The festival costume of a tablet-faced robot includes a cloth headband. Heights are from the head's tilt axis, with the rear at +y.

- The head is nearly a box: its front is at y = -64, 280 mm wide and 195 mm high; its back is at y = 66, 276 mm wide and only 162 mm high, with edges rounded by 10 mm. Its upper corners are rounded by 20 mm in front and by 26 mm at the back.
- The tablet's lit screen ends at 164 mm. The app leaves its top 12 mm blank.
- Cooling slots in the back reach up to 84 mm and stay open.
- A pinhole to the tablet's power key is in the right side, at y = -55 and 160 mm high. It should be hidden, yet reachable.
- A 7 mm binding tape is sewn along the lower edge.
- Hook-and-loop tape, 50 x 20 mm, is to hand.
- The head nods by about 20°. The band is taken off for washing. 30 a year.

A level band would slip off: at the front it has to lie above 152 mm to keep clear of the face, and the back of the head ends at 162. So the band slopes down to the rear by 20°. It covers 155 to 197 mm in front, and about 108 to 150 mm at the back, which is below the rounded edge and above the slots.

It is cotton, 0.8 mm thick, cut flat. The pattern isn't a straight strip: it steps down along the two sides, so that the cloth lies on the head's four faces without folds. Such a pattern has no selvedge along its top, and left raw, the upper edge and both ends would fray in the wash. So they are overlocked, about 5 mm wide, before the tapes are sewn on.

At 42 mm in height it hides the pinhole, and only the top 9 mm of the screen. In front it stands 2 mm above the head. At the rounded upper corners there, the flat sides end at 175 mm, so the band's top 22 mm stands free; the 20 mm below that lie on the head. At the back corners the flat sides end at 136 mm, so there the top 14 mm stands free and the 28 mm below lie on the head.

The ends lap by 60 mm at the back, out of the visitor's sight, which gives the 50 mm tape its full length between the two overlocked ends. Opened there, the band comes off for washing, or for a pin to reach the power key.

The model, in build123d:

```python
"""Headband. Its ends lap at the back, where hook-and-loop tape closes it; they and the upper edge are overlocked"""

import math
from build123d import *

CLOTH = 0.8
HEAD = [(-64, 280, 195, 20), (2, 278, 190, 22), (66, 276, 162, 26)]  # y, width, top, corner radius
HEAD_BACK_EDGE = 10
HOOK_TAPE, BAND_LAP = (50, 20, 1.6), 60  # the band's ends lap by so much, with hook-and-loop tape between them
BAND_W = 42
BAND_FRONT_Z = 155
BAND_SLOPE = 20


def wrap(section, top, bottom):
    """Cloth wound round an upright section, between two planes whose normals point into it."""
    walls = [Face.extrude(edge.moved(Pos(Z=-400)), (0, 0, 800)).split(top).split(bottom) for edge in section.edges()]
    return max((Solid.thicken(Shell(walls), way * CLOTH) for way in (1, -1)), key=lambda s: s.volume)


width = BAND_W
lift = 0

front, back, wide, narrow = HEAD[0][0] - lift, HEAD[-1][0] + lift, HEAD[0][1] / 2 + lift, HEAD[-1][1] / 2 + lift
over = back + CLOTH + HOOK_TAPE[2]
with BuildLine() as section:
    FilletPolyline((-BAND_LAP / 2, back), (narrow, back), (wide, front), (-wide, front), (-narrow, over), (BAND_LAP / 2, over), radius=[r + lift for r in (HEAD_BACK_EDGE, 1.5, 1.5, HEAD_BACK_EDGE)])
square = Vector(0, math.sin(math.radians(BAND_SLOPE)), math.cos(math.radians(BAND_SLOPE)))

result = wrap(section.wire(), Plane((0, HEAD[0][0], BAND_FRONT_Z + width), z_dir=-square), Plane((0, HEAD[0][0], BAND_FRONT_Z), z_dir=square))
```
